Each drone arm has a potted speed controller, 80 × 35 × 18 mm, screwed on a flat seat beside the motor. It carries 50 A in a hover and needs a cover that protects it and takes heat from its top. The rotor blows down on it.

From the rotor's axis, going inboard, the controller spans 67 to 147 mm. The seat is 56.5 mm wide and ends at 149 mm. Screws come up through the seat at 74 and 141 mm, 22 mm either side of the middle; they are M3 and reach 5 mm above the seat. The motor's turning bell ends 59 mm from the axis, and the blades pass about 50 mm above the seat.

Spray and hose water hit it from above. Quantity: 8,000 a year.

Heat decides the material: a plastic cover would insulate the controller, so this one is die-cast A380, painted.

Inside, the main roof is 18.5 mm above the seat, which leaves 0.5 mm over the controller for a thermal gap filler. A roof at 18 mm would lie on the controller's top, but only at nominal sizes. A controller 0.2 mm too high would keep the cover off its seat; one 0.2 mm too low would leave an air gap over some 22 cm², which costs about 3 K/W. The filler is a silicone paste of 3 W/mK that cures soft. Some 1.6 cm³ of it goes on the controller before the cover, enough for any gap from 0.3 to 0.7 mm; the surplus finds room beside the controller and in the raised end. At 0.7 mm it costs about 0.1 K/W. Outside, the cover carries seven fins, 4.5 mm high, along the arm. They add 7 × 2 × 4.5 × 61 mm, about 38 cm², in the rotor's wash. Casting draws them with 4° of draft. They run into a raised inboard end, which brings the height to 27.5 mm, well under the blades.

The cover is 94 × 60 mm, or 64 mm over the bead on each side, with 2.5 mm walls, and its outer end stays 2 mm from the turning bell. Four bosses inside take the screws from below, with 7 mm of M3 thread. No hole breaks the top, so water has no way in there. The rim overhangs the seat, though, and leaves slots that open downward: 3.3 mm wide at the inboard end and 1.3 mm under each bead. Splashes can get in there and run out again, so the controller relies on its potting against them. The bosses stand at least 1 mm clear of the controller's sides.

The model, in FreeCAD:

```python
"""Controller cover. The rotor's axis is at x = y = 0, inboard is -x, and the seat lies at z = 29 (BASE_TOP)."""

import FreeCAD as App
import Part
from FreeCAD import Vector
import math

SIDES = (1, -1)
WALL = 2.5
TAP_DRILL = {3: 2.5, 4: 3.3, 5: 4.2, 6: 5}
PITCH = {3: 0.5, 4: 0.7, 5: 0.8, 6: 1}
BASE_TOP = 29
ESC_COVER_SCREWS = [(x, y) for x in (-74, -141) for y in (-22, 22)]
ESC_X, ESC_SIZE, ESC_COVER = -107, (80, 35, 18), (94, 60)
ESC_GAP = 0.5  # between the controller and the roof, for a thermal gap filler
ESC_ROOF = ESC_SIZE[2] + ESC_GAP
Z = Vector(0, 0, 1)


def tan(angle):
    return math.tan(math.radians(angle))


def peg(at, d, length, draft):
    """A round boss up from at, narrowing by its draft."""
    return Part.makeCone(d / 2, d / 2 - length * tan(draft), length, at, Z)


def outline(x0, x1, y0, y1, z, r=0):
    """A rectangular wire at height z, with round corners."""
    if not r:
        return Part.makePolygon([Vector(x0, y0, z), Vector(x1, y0, z), Vector(x1, y1, z), Vector(x0, y1, z), Vector(x0, y0, z)])
    return Part.Wire([
        Part.makeLine(Vector(x0 + r, y0, z), Vector(x1 - r, y0, z)),
        Part.makeCircle(r, Vector(x1 - r, y0 + r, z), Z, 270, 360),
        Part.makeLine(Vector(x1, y0 + r, z), Vector(x1, y1 - r, z)),
        Part.makeCircle(r, Vector(x1 - r, y1 - r, z), Z, 0, 90),
        Part.makeLine(Vector(x1 - r, y1, z), Vector(x0 + r, y1, z)),
        Part.makeCircle(r, Vector(x0 + r, y1 - r, z), Z, 90, 180),
        Part.makeLine(Vector(x0, y1 - r, z), Vector(x0, y0 + r, z)),
        Part.makeCircle(r, Vector(x0 + r, y0 + r, z), Z, 180, 270),
    ])


def pad(z, x0, x1, y0, y1, height, r=0, draft=0):
    """A rectangular pad at height z, with round corners, narrowing by its draft."""
    d = height * tan(draft)
    top = outline(x0 + d, x1 - d, y0 + d, y1 - d, z + height, r - d if r else 0)
    return Part.makeLoft([outline(x0, x1, y0, y1, z, r), top], True, True)


def round_top(shape, z, r):
    """Fillets the edges of the top face at height z."""
    return shape.makeFillet(r, [e for e in shape.Edges if e.CenterOfMass.z > z - 0.01])


def tapped(at, size, thread):
    """A drilled hole up from at, with its point; the thread is plain at the major diameter."""
    d, depth = TAP_DRILL[size], thread + 3 * PITCH[size] + 1.5
    r, point, start = d / 2, 0.3 * d, -1
    points = [(0, start), (size / 2, start), (size / 2, thread), (r, thread), (r, depth - point), (0, depth), (0, start)]
    profile = Part.Face(Part.makePolygon([Vector(x, 0, z) for x, z in points]))
    return profile.revolve(Vector(0, 0, 0), Z, 360).translated(at)


ESC_FINS, ESC_FIN_H, ESC_HUMP, ESC_RIB_X = range(-21, 22, 7), 4.5, -128, -86


def controller_cover_body(inset=0):
    half, wide = ESC_COVER[0] / 2 - inset, ESC_COVER[1] / 2 - inset
    x0, x1 = ESC_X - 1 - half, ESC_X - 1 + half

    height = ESC_ROOF + WALL - inset
    body = pad(BASE_TOP, x0, x1, -wide, wide, height, 10 - inset, 3)
    body = round_top(body, BASE_TOP + height, 4 - inset)

    # the fins run into a raised inboard end
    height = ESC_ROOF + WALL + ESC_FIN_H + 2 - inset
    hump = pad(BASE_TOP, x0, ESC_HUMP - inset, -wide, wide, height, 10 - inset, 3)
    hump = round_top(hump, BASE_TOP + height, 3 - inset)
    body = body.fuse(hump).removeSplitter()

    for side in SIDES:  # a bead down each side
        at = Vector(ESC_RIB_X, side * (ESC_COVER[1] / 2 - 3.5), BASE_TOP)
        body = body.fuse(peg(at, 11 - 2 * inset, ESC_ROOF - inset, 3)).removeSplitter()
    return body


moulded = False

roof = BASE_TOP + ESC_ROOF
cover = controller_cover_body().cut(controller_cover_body(WALL))

fins = [
    pad(roof + 1, ESC_HUMP - 2, ESC_X + 40, y - 1.4, y + 1.4, ESC_FIN_H + WALL - 1, 0, 4)
    for y in ESC_FINS
]
cover = cover.fuse(fins).removeSplitter()

limit = controller_cover_body(WALL / 2)
for x, y in ESC_COVER_SCREWS:
    y0, y1 = sorted((y - math.copysign(3, y), y + math.copysign(6, y)))
    post = pad(BASE_TOP, x - 3, x + 3, y0, y1, ESC_ROOF + ESC_FIN_H + WALL, 1, -1)
    cover = cover.fuse(post.common(limit)).removeSplitter()

if not moulded:
    for x, y in ESC_COVER_SCREWS:
        cover = cover.cut(tapped(Vector(x, y, BASE_TOP), 3, 7))

result = cover
Part.show(result)
```
